When a prosthetic finger closes, a two-link chain pulls on a cross pin in it. Design the link next to the finger.

- Lower hinge: a 3 mm tubular rivet, flared at both ends. The other link there is 3 mm thick with an eye of 3.2 mm radius, and must be able to fold by 130 degrees to one side.
- Upper end, 9.3 mm above the hinge: a steel sleeve, 3 mm outside, must be held firmly. It carries the finger's pin.
- The lower end is drawn into a pocket 8.2 mm wide with rounded corners.
- Pull: 230 N held for minutes, 360 N briefly.
- Nothing may stand out beside the lower hinge.
- The hand sees damp and room to outdoor temperatures. Make 2,000 a year.

The other link is a plain strip, so this one is the fork. It is 6.4 mm wide with a 3.2 mm slot, which leaves two cheeks of 1.6 mm. The slot's floor slopes, so that the lower link can swing to 130 degrees before it touches.

Glass-filled nylon carries the held load: at the upper eye 230 N on 3 x 3 mm is 26 MPa. That eye is reamed to 2.98 mm for a press fit on the sleeve. The hinge holes are 3.1 mm and countersunk, so the rivet's flares lie flush.

The fork's corners are rounded to a 7.6 mm circle, to clear the pocket. Above the fork the link narrows to 3 mm by a short slope.

It is moulded between two side halves, with a slide for the fork. The eyes are drilled afterwards, because the melt would otherwise join behind each core pin and leave a weak line across the eye.

The part in FreeCAD (millimetres):

```python
"""Upper clevis link."""

import math
import FreeCAD as App
import Part
from FreeCAD import Vector

PRESS = 0.02
SLOT_PIN = (-11, 13)
CLEVIS_LOWER = 8.7
CLEVIS_W = 3
CLEVIS_FOLD = 130
CLEVIS_FORK, CLEVIS_EYE, CLEVIS_PIN = 6.4, 3.2, 3
RIVET_FLARE = 0.45
NUT_Y = -11.5
NUT_PIN_Z = -5

CLEVIS_UPPER = math.dist((NUT_Y, NUT_PIN_Z), SLOT_PIN) - CLEVIS_LOWER


def fold_room(half):
    """What the upper link leaves free for the lower one to fold into."""
    room = Part.makeBox(2 * half, 60, 30 + CLEVIS_EYE + 0.15, Vector(-half, -30, -30))
    return room.rotated(Vector(0, 0, 0), Vector(1, 0, 0), 90 - CLEVIS_FOLD)


def upper_clevis_holes():
    # rivet hole through both fork arms, flared at each mouth
    r = (CLEVIS_PIN + 0.1) / 2
    sink = CLEVIS_PIN / 2 + RIVET_FLARE
    holes = [Part.makeCylinder(r, CLEVIS_FORK, Vector(-CLEVIS_FORK / 2, 0, 0), Vector(1, 0, 0))]
    for side in (-1, 1):
        holes.append(Part.makeCone(sink, r, sink - r, Vector(side * CLEVIS_FORK / 2, 0, 0), Vector(-side, 0, 0)))

    # reamed press fit for the upper pin, with a lead-in
    d = CLEVIS_PIN - PRESS
    r = d / 2
    sink = round(d + 2 * 0.2, 1) / 2
    at = Vector(-CLEVIS_W / 2, 0, CLEVIS_UPPER)
    holes.append(Part.makeCylinder(r, CLEVIS_W + 1, at, Vector(1, 0, 0)))
    holes.append(Part.makeCone(sink, r, sink - r, at, Vector(1, 0, 0)))
    return holes


drilled = True

x = -CLEVIS_FORK / 2
eye = CLEVIS_EYE
profile = Part.Wire([
    Part.Arc(Vector(x, -eye, 0), Vector(x, 0, -eye), Vector(x, eye, 0)).toShape(),
    Part.LineSegment(Vector(x, eye, 0), Vector(x, eye, CLEVIS_UPPER)).toShape(),
    Part.Arc(Vector(x, eye, CLEVIS_UPPER), Vector(x, 0, CLEVIS_UPPER + eye), Vector(x, -eye, CLEVIS_UPPER)).toShape(),
    Part.LineSegment(Vector(x, -eye, CLEVIS_UPPER), Vector(x, -eye, 0)).toShape(),
])
link = Part.Face(profile).extrude(Vector(CLEVIS_FORK, 0, 0))

for side in (1, -1):
    corners = [(CLEVIS_W / 2, 15), (CLEVIS_W / 2, 7.4), (3.4, 5.8), (3.4, 15), (CLEVIS_W / 2, 15)]
    cheek = Part.makePolygon([Vector(side * u, -20, v) for u, v in corners])
    link = link.cut(Part.Face(cheek).extrude(Vector(0, 40, 0)))

link = link.common(Part.makeCylinder((CLEVIS_FORK + 1.2) / 2, 20, Vector(0, 0, -5)))  # the fork's corners clear the pocket
link = link.cut(fold_room(CLEVIS_W / 2 + 0.1))

if drilled:
    for hole in upper_clevis_holes():
        link = link.cut(hole)

result = link
Part.show(result)
```
